- Front shell of a plush cat's head. Datum: nod axis; f forward, h up, x sideways.
- Rear shell: joint at f = 12, 2.6 mm screws at (x, h) = (±25, 37), (±29, 9).
- The head hangs on a gearbox, x = ±10.6: front at f = 35, top h = 39, lower front corner h = -12. It must not lift off at 90 N.
- Eyes at (±18, 21): 16 mm lens, 18 x 1.2 flange with its front at f = 52.3; 90 N pull. Lamp board 53 x 17 behind, front face f = 43.5, 2 mm screws at (0, 21 ± 4.6).
- Nose at h = 4: back at f = 75 on 1.5 mm cloth, stem 4.4 x 4 with a flat below, 2 mm screw from inside; 90 N.
- Microphone 6 x 2.7 at h = -4, facing forward.
- Neck below: keep clear under a plane 2 below the axis, dropping 30° forward.
- Hand: 100 N. 20,000 a year.

Every neighbour comes in from the front or the back, so one ABS shell that opens along f can hold them all. It is a drafted dome of 40 mm radius with 2 mm walls, and a snout, 30 x 20 mm, in front.

Each lens goes in from behind. Its barrel ends in a 1.2 mm lip with a 16.2 mm hole, which the 18 mm flange can't pass, so the pull doesn't rest on cement. The nose's boss has a D-shaped socket that keeps it upright, and a well for the screw from inside.

Two cross ribs and an upright one grip the gearbox's front. A shelf reaches under its lower corner and keeps the head on; two gussets tie the shelf to the chin, because a bare 1.3 mm rib would bend under 90 N.

At the joint a band thickens the wall to leave room for a 1.5 mm lip. The throat is cut open along the given plane.

The model, in build123d:

```python
"""Skull front. The nod axis lies at y = -108, z = 118, and forward is -Y: f = -y - 108, h = z - 118."""

import math
from functools import cache
from build123d import *

NECK_Y, NECK_Z = -108, 118          # the turn and nod axes cross here
NECK_LEAN = 30                      # the turn axis leans forward, so the head rolls as it turns
NECK = Pos(0, NECK_Y, NECK_Z) * Rot(NECK_LEAN, 0, 0)                # Z is the turn axis
CLOTH = 1.5
FAR = 600
EYE_X, EYE_Y, EYE_Z, EYE_D = 18, -163, 139, 16
NOSE_Y = -183
NOSE_Z = 122
NOSE_STEM, NOSE_FLAT, NOSE_BOSS, NOSE_SCREW_SEAT = (4.4, 4), 1.8, 8, 6      # the flat keeps the nose upright; the screw bears this far behind the nose
DRAFT, SHELL_DRAFT = 0.6, 1
WALL, RIB, LIP = 2, 1.3, 1.5
PLAY, FIT = 0.1, 0.15               # on each side of a running fit; across a fit that only slips together
BIG, SMALL = 2.6, 2.0               # thread-forming screws
PILOT, CLEAR, BOSS = {BIG: 2.1, SMALL: 1.6}, {BIG: 2.9, SMALL: 2.3}, {BIG: 5.5, SMALL: 4.4}
WELL, WELL_BOSS = {BIG: 5.4, SMALL: 4.2}, {BIG: 8.2, SMALL: 6.6}            # the counterbore for a head, and the boss round it
THREAD_FLOOR = 8
LEAD_IN = 0.3
MODULE = 0.5
PINION_TEETH, WORM_WHEEL_TEETH, WHEEL_TEETH, OUTPUT_TEETH = 12, 28, 34, 48   # neck 899 : 1
WORM_D = 5
WORM_AHEAD = 13.5
MOTOR_LENGTH = 25
CASE_ROOM = 9
CASE_WALL = 1.6
CASE_CORNER = 4.2
CASE_HALF = CASE_ROOM + CASE_WALL


def polar(radius, degrees, about=(0, 0)):
    return about[0] + radius * math.cos(math.radians(degrees)), about[1] + radius * math.sin(math.radians(degrees))


MESH_IN = 0.1                       # the pins stand this much closer, since the load pushes the gears apart by their play
OUTPUT_CENTRES, STAGE_CENTRES = (MODULE * (teeth + PINION_TEETH) / 2 - MESH_IN for teeth in (OUTPUT_TEETH, WHEEL_TEETH))
WORM_CENTRES = (MODULE * WORM_WHEEL_TEETH + WORM_D) / 2
THIRD_WAY = 190
SECOND_WAY = 145
FIRST_WAY = 85
THIRD = polar(OUTPUT_CENTRES, THIRD_WAY)
SECOND = polar(STAGE_CENTRES, SECOND_WAY, THIRD)
FIRST = polar(STAGE_CENTRES, FIRST_WAY, SECOND)
OUTPUT_BAY = 14.6
WHEEL_BAY = 11.1
MOTOR_BAY = 13.8
MOTOR_END = WORM_AHEAD + MOTOR_LENGTH + 2 * PLAY + CASE_WALL
NECK_RIGHT, NECK_LEFT, NECK_TOP = FIRST[0] + MOTOR_END - CASE_CORNER, SECOND[0] - WHEEL_BAY + CASE_CORNER, FIRST[1] + WORM_CENTRES + MOTOR_BAY - CASE_CORNER
NECK_CASE_SCREWS = [(NECK_RIGHT, 10.2), (NECK_LEFT, NECK_TOP), (-29, -7.8)]
NECK_CASE = [(0, 0, OUTPUT_BAY), *((*p, CASE_CORNER) for p in (NECK_CASE_SCREWS[0], (NECK_RIGHT, NECK_TOP), NECK_CASE_SCREWS[1])), (*SECOND, WHEEL_BAY), (*NECK_CASE_SCREWS[2], CASE_CORNER)]
NOD_LEVEL = Plane((0, NECK_Y, NECK_Z), (0, 1, 0), (1, 0, 0)).location       # with the head straight ahead
SKULL_Y, SKULL_Z, SKULL_R, SKULL_DEPTH, BROW_R, NAPE_R = -120, 137, 40, 38, 27, 34
SKULL_RIM_R, SKULL_RIM = 40.5, 4    # a band at the parting, which leaves lip and groove their walls
SKULL_MOUTH = -2                    # the skull is open below this level of the neck's frame
SKULL_SCREWS = [(side * x, z) for x, z in ((25, 155), (29, 127)) for side in (1, -1)]
SNOUT, SNOUT_Z, SNOUT_Y = (30, 20, 8), 114, (-140, -175)
FRONT_RIBS = (128.5, 149.5)
CRADLE_RIB = 1.6
CRADLE_WIDTH = 16
CRADLE_GRIP = 9
SHELF_GUSSET_X = 4                  # two gussets stand on the chin and brace the shelf that keeps the skull on its gearbox
MIC, MIC_Z = (6, 2.7), 114
LENS_FLANGE = (18, 1.2)
BARREL_D = 21
BARREL_LIP = 1.2
EYE_BOARD_Y = -151.5
EYE_SCREW_Z = 4.6


def room(x=(-FAR, FAR), y=(-FAR, FAR), z=(-FAR, FAR)):
    """The box between those limits."""
    x, y, z = sorted(x), sorted(y), sorted(z)
    return Solid.make_box(x[1] - x[0], y[1] - y[0], z[1] - z[0], Plane((x[0], y[0], z[0])))


def post(at, d, tip, root, draft=DRAFT, plane=Plane.XY):
    """A boss or a core pin along the plane's normal, d across at its tip and growing toward its root."""
    length = abs(root - tip)
    base = Plane(plane.from_local_coords((*at, tip)), plane.x_dir, plane.z_dir * math.copysign(1, root - tip))
    return Solid.make_cone(d / 2, d / 2 + length * math.tan(math.radians(draft)), length, base) if draft else Solid.make_cylinder(d / 2, length, base)


def bore(at, d, start, end, plane=Plane.XY):
    return post(at, d, start, end, 0, plane)


def pilot(at, size, mouth, end, plane=Plane.XY):
    """The cored hole for a thread-forming screw, which narrows from its mouth."""
    return post(at, PILOT[size] + PLAY - 2 * abs(end - mouth) * math.tan(math.radians(DRAFT)), end, mouth, plane=plane)


def lead_in(at, d, mouth, way, size=LEAD_IN, plane=Plane.XY):
    """The countersink at the mouth of a hole, which runs that way along the plane's normal."""
    return post(at, d - 2 * PLAY, mouth + way * (size + PLAY), mouth, 45, plane)


def rib(x, y, tip, root, plane=Plane.XY, draft=DRAFT):
    """A rib along the plane's normal, between those limits at its tip and growing toward its root."""
    def outline(z, grown):
        (x0, x1), (y0, y1) = sorted(x), sorted(y)
        return Wire.make_polygon([plane.from_local_coords((u, v, z)) for u, v in ((x0 - grown, y0 - grown), (x1 + grown, y0 - grown), (x1 + grown, y1 + grown), (x0 - grown, y1 + grown))])
    return Solid.make_loft([outline(tip, 0), outline(root, abs(root - tip) * math.tan(math.radians(draft)))], ruled=True)


def about(middle, width):
    return middle - width / 2, middle + width / 2


def belt(circles, inset=0.0):
    """The face inside a belt laid anticlockwise round the circles (x, y, radius)."""
    ways = [math.degrees(math.atan2(b[1] - a[1], b[0] - a[0]) - math.acos((a[2] - b[2]) / math.dist(a[:2], b[:2]))) for a, b in zip(circles, circles[1:] + circles[:1])]
    arcs = [[polar(r - inset, start + (end - start) % 360 * share, (x, y)) for share in (0, 0.5, 1)] for (x, y, r), start, end in zip(circles, ways[-1:] + ways, ways)]
    return Face(Wire([edge for arc, after in zip(arcs, arcs[1:] + arcs[:1]) for edge in (Edge.make_three_point_arc(*arc), Edge.make_line(arc[2], after[0]))]))


def slab(face, plane, start, end, taper=0.0):
    """The face, laid in the plane at start and drawn along its normal to end."""
    with BuildPart() as block:
        extrude(plane.offset(start) * face, abs(end - start), dir=plane.z_dir * math.copysign(1, end - start), taper=taper)
    return block.part.solid()


def dish(face, plane, depth, edge):
    """A drafted block on the face, with its far edge rounded."""
    with BuildPart() as block:
        add(slab(face, plane, 0, depth, SHELL_DRAFT))
        fillet(block.faces().sort_by(Axis(plane.origin, plane.z_dir * math.copysign(1, depth)))[-1].edges(), edge)
    return block.part.solid()


def disc(d, at=(0, 0)):
    return Face(Wire.make_circle(d / 2, Plane((*at, 0))))


def within(parts, limit):
    return [solid for part in parts for solid in (part & limit).solids()]


FACE = Plane.XZ                     # its normal points forward, so a level in it is -y


@cache
def skull_body(inset, side):
    """The front (1) or the back (-1) of the skull, solid, that far under its outside."""
    return dish(disc(2 * (SKULL_R - inset), (0, SKULL_Z)), FACE.offset(-SKULL_Y), side * (SKULL_DEPTH - inset), (BROW_R if side > 0 else NAPE_R) - inset)


@cache
def snout_body(inset):
    with BuildSketch() as outline:
        with Locations((0, SNOUT_Z)):
            RectangleRounded(SNOUT[0] - 2 * inset, SNOUT[1] - 2 * inset, SNOUT[2] - inset)
    return dish(outline.face(), FACE.offset(-SNOUT_Y[0]), SNOUT_Y[0] - SNOUT_Y[1] - inset, 5 - inset)


def skull_rim(side):
    return post((0, SKULL_Z), 2 * SKULL_RIM_R, side * SKULL_RIM - SKULL_Y, -SKULL_Y, plane=FACE)


def below_skull(gap=0.0):
    return room(z=(-FAR, SKULL_MOUTH - gap)).moved(NECK)


def gearbox_room(outline, place):
    return slab(belt(outline, -PLAY), Plane(place), -CASE_HALF - PLAY, CASE_HALF + PLAY)


def skull_cradle(levels, tip, side):
    """The ribs that hold the nod gearbox."""
    root = -SKULL_Y + side * SKULL_DEPTH
    ribs = [rib(about(0, 2 * CRADLE_WIDTH), about(z, CRADLE_RIB), tip, root, FACE) for z in levels] + [rib(about(0, RIB), (levels[1], FAR), tip, root, FACE)]
    if side > 0:
        shelf = SNOUT_Z - SNOUT[1] / 2 + WALL / 2 + 2 * PLAY
        ribs.append(rib(about(0, CRADLE_WIDTH), about(shelf, RIB), tip, root, FACE))
        ribs += [rib(about(hand * SHELF_GUSSET_X, RIB), (0, shelf), tip, root, FACE) for hand in (1, -1)]
    mouths = [rib(about(0, 2 * (CASE_HALF + PLAY)), about(z, 4), tip + side * CRADLE_GRIP / 2, tip, FACE, 3) for z in levels]
    return within([part - gearbox_room(NECK_CASE, NOD_LEVEL) - mouths for part in ribs], skull_body(WALL / 2, side))


EYE_CENTRES = [(side * EYE_X, EYE_Z) for side in (1, -1)]
EYE_SCREWS = [(0, EYE_Z + side * EYE_SCREW_Z) for side in (1, -1)]
BARREL_FRONT = -EYE_Y - CLOTH
NOSE_AT, NOSE_BACK = (0, NOSE_Z), -NOSE_Y - CLOTH


def stem_face(play=0.0):
    """The section of the nose's stem, with its flat below."""
    with BuildSketch() as stem:
        Circle(NOSE_STEM[0] / 2 + play)
        with Locations((0, -NOSE_FLAT - play - NOSE_STEM[0] / 2)):
            Rectangle(NOSE_STEM[0], NOSE_STEM[0], mode=Mode.SUBTRACT)
    return stem.face()


def nose_well(grown=0.0):
    """The way for the nose's screw, from inside the skull."""
    return post(NOSE_AT, WELL[SMALL] + 2 * grown, -NOSE_Y - NOSE_SCREW_SEAT + grown, -SKULL_Y + SKULL_DEPTH - 2 * WALL, plane=FACE)


parting, wall, mic_floor = -SKULL_Y, -SKULL_Y + SKULL_DEPTH, -SNOUT_Y[1] - WALL
with BuildPart() as skull:
    add([skull_body(0, 1), skull_rim(1), snout_body(0), post(NOSE_AT, NOSE_BOSS, NOSE_BACK, wall - 2 * WALL, plane=FACE), *(post(at, BARREL_D, BARREL_FRONT, wall - 12, plane=FACE) for at in EYE_CENTRES)])
    add([skull_body(WALL, 1), snout_body(WALL)], mode=Mode.SUBTRACT)
    add(slab(disc(SKULL_RIM_R + SKULL_R - WALL - PLAY, (0, SKULL_Z)) - disc(2 * (SKULL_R - WALL), (0, SKULL_Z)), FACE, parting, parting - LIP).solid())
    add(within([post(at, WELL_BOSS[BIG], parting, wall, plane=FACE) for at in SKULL_SCREWS] + [post(at, BOSS[SMALL], -EYE_BOARD_Y, wall, plane=FACE) for at in EYE_SCREWS]
               + [post(at, BARREL_D + 0.6, -EYE_BOARD_Y, wall, SHELL_DRAFT, FACE) for at in EYE_CENTRES], skull_body(WALL / 2, 1)))
    add(skull_cradle(FRONT_RIBS, -(NECK_Y + NECK_LEFT - CASE_CORNER + CRADLE_GRIP), 1))
    add(post((0, MIC_Z), MIC[0] + 2 * RIB, mic_floor - MIC[1], mic_floor, plane=FACE))
    add([nose_well(), bore(NOSE_AT, CLEAR[SMALL], mic_floor, NOSE_BACK, FACE), lead_in(NOSE_AT, NOSE_STEM[0] + FIT, NOSE_BACK, -1, plane=FACE),
         slab(Pos(*NOSE_AT) * stem_face(FIT / 2), FACE, NOSE_BACK, -NOSE_Y - NOSE_STEM[1])], mode=Mode.SUBTRACT)
    add([cut for at in EYE_CENTRES for cut in (post(at, LENS_FLANGE[0] + 3 * PLAY, BARREL_FRONT - BARREL_LIP, -EYE_BOARD_Y, SHELL_DRAFT, FACE), bore(at, EYE_D + 2 * PLAY, -EYE_BOARD_Y, -EYE_Y, FACE))], mode=Mode.SUBTRACT)
    add([cut for at in SKULL_SCREWS for cut in (pilot(at, BIG, parting, parting + THREAD_FLOOR, FACE), post(at, WELL[BIG], parting + THREAD_FLOOR, wall, plane=FACE))], mode=Mode.SUBTRACT)
    add([pilot(at, SMALL, -EYE_BOARD_Y, wall - 1.4, FACE) for at in EYE_SCREWS], mode=Mode.SUBTRACT)
    add([bore((0, MIC_Z), MIC[0] + FIT, mic_floor - MIC[1], mic_floor, FACE), bore((0, MIC_Z), 2, mic_floor, FAR, FACE), below_skull()], mode=Mode.SUBTRACT)

result = skull.part
```
